- Purpose: stiffen a rubber bearing seal so that it stays flat and keeps its grip on the outer ring.
- Datum: shaft axis and ball plane.
- Outer ring: a flat wall 7.3 mm out, from 60.5 to 64 mm diameter, backs the seal. The seal enters through a 63 mm bore.
- Rubber: moulded on, 1.5 mm thick overall; it needs room for a flexible lip that runs on a 47 mm land.
- Cage: turns up to 6.76 mm from the ball plane.
- Load: grease at 0.3 bar between 47 and 60.5 mm diameter, about 34 N outward.
- Quantity: 200,000 a year.

A flat ring is enough, since the load is only 34 N and the rubber supplies every shaped edge. It is pierced and blanked in one stroke from 0.5 mm DC01 strip, tumbled, degreased and coated with a bonding agent for the rubber.

The outside is 62 mm. It passes the 63 mm entry with 0.5 mm to spare all round, and still overlaps the 60.5 mm edge of the backing wall by 0.75 mm. The seal therefore cannot be pushed in toward the cage, which stays about 0.5 mm away.

The 51 mm bore stops 2 mm short of the running land, and that space is left to the flexible lip. The web between the two cuts is 5.5 mm wide, eleven times the strip's thickness, so it blanks cleanly.

The part in build123d (millimetres):

```python
"""Seal washer, about the shaft axis z. Its face at z = 0 lies on the outer ring's wall, 7.3 mm from the ball plane; +z points outward."""

from build123d import *

WASHER_D, WASHER_BORE, WASHER_T = 62, 51, 0.5
UP = (Align.CENTER, Align.CENTER, Align.MIN)

with BuildPart() as washer:
    Cylinder(WASHER_D / 2, WASHER_T, align=UP)
    Hole(WASHER_BORE / 2)

result = washer.part
```
